Two upright square steel tubes form the spine of the robot's screen mast. They are 40 mm wide and their facing sides are 148 mm apart. Left alone, each would bend by itself when somebody pushes the screen sideways. We want a cross member at two heights, 258 and 558 mm above the point where the tubes are held.

The push is 200 N at the screen. Shared between the tubes, it puts up to 45 N m into each end of a cross member, in the plane of the two tubes.

The same piece carries a plastic cable saddle, centred on it, with two M4 screws 110 mm apart on a level line. The screws come from behind. Sheet covers close the mast later, so it is dry and out of sight. 300 a year.

The tubes are steel, so the tie is a flat bar of S235 welded between them. It is 148 long, the gap itself, and has no bends.

The push bends it in the plane of the tubes, so its depth is upright: 50 high and 5 thick. The section modulus is 5 × 50² / 6 = 2,080 mm³, and 45 N m gives 22 MPa. Laid flat, the same bar would have a tenth of that modulus and let the mast rack. The depth also gives each end 50 mm of weld.

The saddle's two holes are tapped M4 right through, 55 mm to each side of the middle. They are at half height, where bending stress is nil. At 5 mm the bar holds seven turns of thread, enough for a saddle with a few cables. It is laser-cut, and painted with the spine.

The model, in CadQuery:

```python
"""Mast tie."""

import cadquery as cq

TUBE = 40
TUBE_X = 94
TIE_T = 5
MAST_SADDLE_W = 96
MAST_SADDLE_SCREWS = [(side * (MAST_SADDLE_W / 2 + 7), 0) for side in (-1, 1)]

result = (
    cq.Workplane("XY")
    .box(2 * TUBE_X - TUBE, TIE_T, 50)
    .faces("<Y")
    .workplane(origin=(0, 0, 0))
    .pushPoints(MAST_SADDLE_SCREWS)
    .hole(4)
)
```
